Lamps on a circuit board inside a small quadcopter must show as one even, glowing T on its back, flush with the cover. The cover is 0.9 mm thick and gently domed, about 30 mm above the ground at its middle; measured from the body's middle, its opening runs from y −32.3 to 41.1, with a stem that widens from 1.9 to 5 mm and wings that reach x ±15.6, and four 1.4 mm pegs hang from the cover at x ±4.2, y −20 and 24. Under each wing, near y 37 and from x ±8.5 outward, a wall of the body's lower shell ends 1.65 mm below the cover's top face. The strip goes in from below, carries no load but a thumb's press, and is needed 200,000 times a year.

Milky polycarbonate scatters the lamps' light and withstands a thumb. The piece is moulded, because its top must follow the dome.

It fills the opening with 0.1 mm to spare all round. At 1.5 mm it is thicker than the 0.9 mm cover, so it reaches 0.6 mm below the cover's underside.

Two cross lugs, 11.8 x 3.4 mm, spread under the cover at the pegs. They stop the strip from coming out upward and set its top flush. Their undersides are flat at z 27.3, which makes them about 1.5 mm thick and gives the staked peg heads a level seat. The holes are 1.5 mm for the 1.4 mm pegs.

The wings need no lugs of their own. They are one piece with the stem, and the lower shell's walls end 0.15 mm beneath them: a thumb bends the wings down by that much, and then the walls take the press.

The part in build123d (millimetres):

```python
"""Light strip."""

from functools import cache
from math import cos, hypot, radians, tan
from build123d import *

SIDES = (-1, 1)
BODY_L, BODY_W, BODY_H = 113, 57, 30
V_ANGLE = 26.5
NOSE_R = 24
V_APEX = BODY_L / 2 + NOSE_R * (1 / cos(radians(V_ANGLE)) - 1)
SKIRT_Z = 22.2
EAVES_Z = 24.5
COVER_T = 0.9
NOSE_FULLNESS, TAIL_FULLNESS = 3, 4  # how late the crown falls toward each end
STRIP_TIP_Y, STRIP_TIP_R, STRIP_T = -32.2, 0.85, 1.5
STRIP_FORK, STRIP_NOTCH_Y = (2.4, 29.5), 36
STRIP_WING_FRONT = [(3.2, 32), (8.8, 35.2), (15.5, 38.6)]
STRIP_WING_REAR = [(15.5, 41), (8.8, 40)]
PEG_X = 4.2
PEG_YS = (-20, 24)
PEG_D = 1.4
LUG_W, LUG_Z = 3.4, 27.3


def crown_z(x, y):
    """Height of the cover's top: a parabola across, falling to the eaves at nose and tail."""
    end = V_APEX - hypot(x * tan(radians(V_ANGLE)), V_APEX - BODY_L / 2)
    along = 1 - (abs(y) / end) ** (NOSE_FULLNESS if y < 0 else TAIL_FULLNESS)
    return EAVES_Z + (BODY_H - EAVES_Z) * (1 - (2 * x / BODY_W) ** 2) * along


@cache
def crown(drop, reach=1):
    """All that lies under the cover's top, lowered by drop."""
    xs = [(BODY_W / 2 + reach) * i / 6 for i in range(-6, 7)]
    ys = [(BODY_L / 2 + reach) * j / 8 for j in range(-8, 9)]
    top = Face.make_surface_from_array_of_points([[(x, y, crown_z(x, y) - drop) for x in xs] for y in ys], tol=0.01)
    return Solid.extrude(top, (0, 0, -40))


def strip_plan(grow):
    tip_y = STRIP_TIP_Y + STRIP_TIP_R
    with BuildSketch() as tee:
        with BuildLine():
            stem = Line((STRIP_TIP_R, tip_y), STRIP_FORK)
            TangentArc(STRIP_FORK, STRIP_WING_FRONT[0], tangent=stem % 1)
            ThreePointArc(*STRIP_WING_FRONT)
            Line(STRIP_WING_FRONT[-1], STRIP_WING_REAR[0])
            ThreePointArc(*STRIP_WING_REAR, (0, STRIP_NOTCH_Y))
            mirror(about=Plane.YZ)
            ThreePointArc((STRIP_TIP_R, tip_y), (0, STRIP_TIP_Y), (-STRIP_TIP_R, tip_y))
        make_face()
        if grow:
            offset(amount=grow)
    return tee.sketch


STRIP_PEGS = [(side * PEG_X, y) for y in PEG_YS for side in SIDES]

with BuildPart() as lugs:
    with BuildSketch(Plane.XY.offset(LUG_Z)):
        with Locations(*[(0, y) for y in PEG_YS]):
            SlotCenterToCenter(2 * PEG_X, LUG_W)
        with Locations(*STRIP_PEGS):
            Circle(PEG_D / 2 + 0.05, mode=Mode.SUBTRACT)
    extrude(amount=3)
    add(crown(COVER_T), mode=Mode.INTERSECT)
with BuildPart() as strip:
    extrude(Pos(Z=SKIRT_Z) * strip_plan(0), BODY_H)
    add(crown(0), mode=Mode.INTERSECT)
    add(crown(STRIP_T), mode=Mode.SUBTRACT)
    add(lugs.part)

result = strip.part
```
